This piece carries current, force and water from a welding gun's arm to its electrode. With the middle of the arm's socket mouth as datum and z into the socket, the socket is 20 mm wide and 34 mm deep, ends on a 12 × 2 mm O-ring, and has a dog screw with a 5.5 mm point at z 28, on the −y side. The electrode's face lies at x 95, z −34, its axis rises by 3.5° from the x direction, and a cap with its adapter takes up the last 35 mm and needs a 12 mm seat for a stem 12 mm long. The tip presses with 4 kN and passes 10 kA at 5 % duty; a 6 mm tube inside brings cooling water, which returns round it. Yearly need: 800.

Socket and electrode stand almost square to each other, so a tube with one bend does the job, and its bore is the waterway. A milled elbow would need cross holes and plugs that can leak.

The electrode's axis passes 40 mm below the socket's mouth, so 4 kN bends the tube there with 160 N·m. A tube of 20 mm with a 5 mm wall has a section modulus of 736 mm³, which gives 217 MPa. Plain soft copper would bend; aged CuCrZr has 400 MPa proof stress and still conducts well. The 10 mm bore leaves 50 mm² round the inner tube for the returning water.

The bend turns through 93.5° on a 30 mm radius and starts 8 mm outside the socket. That leaves 29 mm of straight tube at the far end, enough to ream the 12 mm seat 14 mm deep. A shallow dimple takes the screw's point, which sets the electrode's direction and keeps the tube on its seal.

The part in FreeCAD (millimetres):

```python
"""Moving shank."""

import math
import FreeCAD as App
import Part
from FreeCAD import Vector

DOWN = Vector(0, 0, -1)
NEAR = Vector(0, -1, 0)
JIG_POINT = 118


def sin(degrees):
    return math.sin(math.radians(degrees))


def cos(degrees):
    return math.cos(math.radians(degrees))


def polar(radius, angle, centre=(0, 0)):
    return (centre[0] + radius * cos(angle), centre[1] + radius * sin(angle))


def drill(at, out, d, depth):
    """The cutter of a blind hole with its mouth at the point at."""
    r = d / 2
    hole = Part.makeCylinder(r, depth, at, -out)
    floor = Part.makeCone(r, 0, r * cos(JIG_POINT / 2) / sin(JIG_POINT / 2), at - out * depth, -out)
    return hole.fuse(floor)


PIVOT = (98, -414)
OPENING = 13.5


def electrode(end, slant, tip, aim):
    """The cap's face in the arm's frame, and the way out of it."""
    frame = App.Placement(Vector(end[0], 0, end[1]), App.Rotation(Vector(0, 1, 0), -slant))
    back = frame.inverse()
    return back.multVec(Vector(tip[0], 0, tip[1])), back.Rotation.multVec(Vector(cos(aim), 0, sin(aim)))


def shank(face, out):
    """Start, corner and end of the shank's centre line."""
    return Vector(0, 0, SOCKET_DEPTH), face - out * (face.x / out.x), face - out * (CAP_LENGTH + COLLAR)


SOCKET_DEPTH = 34
SHANK, SHANK_BEND, CAP_LENGTH, COLLAR, ADAPTER_STEM = (20, 5), 30, 23, 12, (12, 12)
TIP_REACH, TIP_ANGLE, TIP_AIM = 506, 3.5, 12

face, out = electrode((-82, -870), -5, polar(TIP_REACH, TIP_ANGLE - 90 - OPENING, PIVOT), TIP_AIM - OPENING)
start, corner, end = shank(face, out)

turn = math.degrees(DOWN.getAngle(out))
setback = SHANK_BEND * math.tan(math.radians(turn / 2))
bend_start = corner - DOWN * setback
bend_end = corner + out * setback
bend_centre = bend_start + Vector(SHANK_BEND, 0, 0)


def rod(r):
    """A round bar along the shank's centre line."""
    upright = Part.makeCylinder(r, (bend_start - start).Length, start, DOWN)
    section = Part.Face(Part.Wire(Part.makeCircle(r, bend_start, DOWN)))
    bend = section.revolve(bend_centre, NEAR, turn)
    arm = Part.makeCylinder(r, (end - bend_end).Length, bend_end, out)
    return upright.multiFuse([bend, arm]).removeSplitter()


tube = rod(SHANK[0] / 2).cut(rod(SHANK[0] / 2 - SHANK[1]))

adapter_seat = drill(end, out, ADAPTER_STEM[0], ADAPTER_STEM[1] + 2)
SHANK_DIMPLE = drill(Vector(0, -SHANK[0] / 2, 28), NEAR, 5.6, 1.5)  # the screw's point clocks the shank, and keeps it on its seal
tube = tube.cut(adapter_seat).cut(SHANK_DIMPLE)

result = tube
Part.show(result)
```
